This hollow shaft carries everything that spins inside a robot's wrist joint. Six a year.

Heights are from the motor stator's upper face, all on one axis:
- gear input shaft: outside 13.03, bore 11, enters from below up to −3; it drives the hub
- magnet ring: bore 22, outside 29, from −13 to 0
- brake disc: bore 18.2, thickness 1.5, underside at 2; above it a wave spring, 3 mm high when free, pressing with 80 N at 1.5 mm height. The disc must be able to slip
- ball bearing 15 × 24 × 5, underside at 9
- encoder ring: bore 15 +0/−0.008, from the bearing up to 19.5, shrunk on
- plain bush: outside 12.08, from 14.5 to 20.5, pressed in
- a still cable tube, 10 mm across, passes through

Keep between −16 and 22, and inside the 30 mm stator bore. Motor torque peaks at 0.4 N m, speed is 3,030 rpm. The joint is closed and greased.

Parts go on from above in order of size, so the outside steps down: 21.94 mm for the magnets, 17.9 for brake disc and spring, 15.01 for bearing and encoder. A collar at −15 to −13 stops the magnet ring, which is glued with 0.06 mm of play. The shoulder at 2 carries the brake disc.

A groove 17 mm across, from 5.0 to 6.3, takes a 1.2 mm circlip. The spring pushes it against the groove's upper side, so its underside lies at 5.1. That leaves the spring 1.6 mm high, where it presses with about 75 N, 7% under its 80 N. The groove as drawn is 0.1 mm too high: it must run from 4.9 to 6.2, which brings the spring to 1.5 mm and 80 N.

Inside, a 13 mm bore 12 mm long presses onto the gear shaft. At friction 0.12, the 0.4 N m needs only about 1 MPa of contact pressure, so no key is required. The middle is bored 11 mm to clear the tube. The bush's seat is 12 mm, which leaves 1.5 mm of wall under the encoder.

I turn it from C45. All outer seats come from one chucking, so they run true at 3,030 rpm. Journal and press bore are ground.

The model, in OpenSCAD:

```openscad
// Small rotor hub.

$fn = 96;

stator_z = [-14, 0];
rotor = [29, 22];
input = [13, 11];
star = [37, 28, 18];
star_z = [2, 3.5];
spring = 1.5;
clip = 1.2;
groove = 17;
bearing = [15, 24, 5];
bearing_z = 9;
steady = [12, 6];

plate_top = bearing_z + bearing[2] + 1;
disc_z = plate_top + 1.5;
RING_FIT = 0.01;

// To DIN 471: outer and root diameter, and the heights of both flanks.
seat = star[2] - 0.1;
root = groove;
low = star_z[1] + spring;
high = low + clip + 0.1;

foot = stator_z[0] - 1;
top = disc_z + 4;
magnets_r = rotor[1] / 2 - 0.03;
star_r = seat / 2;
journal_r = (bearing[0] + RING_FIT) / 2;
bore_r = input[0] / 2;

// A profile's points; one written [r, z, c] becomes the two ends of a chamfer c.
function chamfered(profile) =
    let (n = len(profile))
    [for (k = [0 : n - 1])
        let (p = profile[k], corner = [p[0], p[1]])
        each len(p) == 2 ? [corner] :
            [for (other = [profile[(k + n - 1) % n], profile[(k + 1) % n]])
                let (run = [other[0], other[1]] - corner)
                corner + run * p[2] / norm(run)]];

// Revolves a profile of [radius, z] about z.
module turned(profile) {
    rotate_extrude()
        polygon(chamfered(profile));
}

// From below: collar, seat of the magnets, seat of the brake star with its circlip groove,
// seat of bearing and encoder disc; inside, the steady bush's seat.
turned([
    [bore_r, foot, 0.3],
    [magnets_r + 2, foot],
    [magnets_r + 2, foot + 2],
    [magnets_r, foot + 2],
    [magnets_r, star_z[0], 0.3],
    [star_r, star_z[0]],
    [star_r, low],
    [root / 2, low],
    [root / 2, high],
    [star_r, high],
    [star_r, bearing_z, 0.3],
    [journal_r, bearing_z],
    [journal_r, top, 0.3],
    [steady[0] / 2, top, 0.3],
    [steady[0] / 2, top - steady[1]],
    [input[1] / 2, top - steady[1]],
    [input[1] / 2, stator_z[1] - 3],
    [bore_r, stator_z[1] - 3],
]);
```
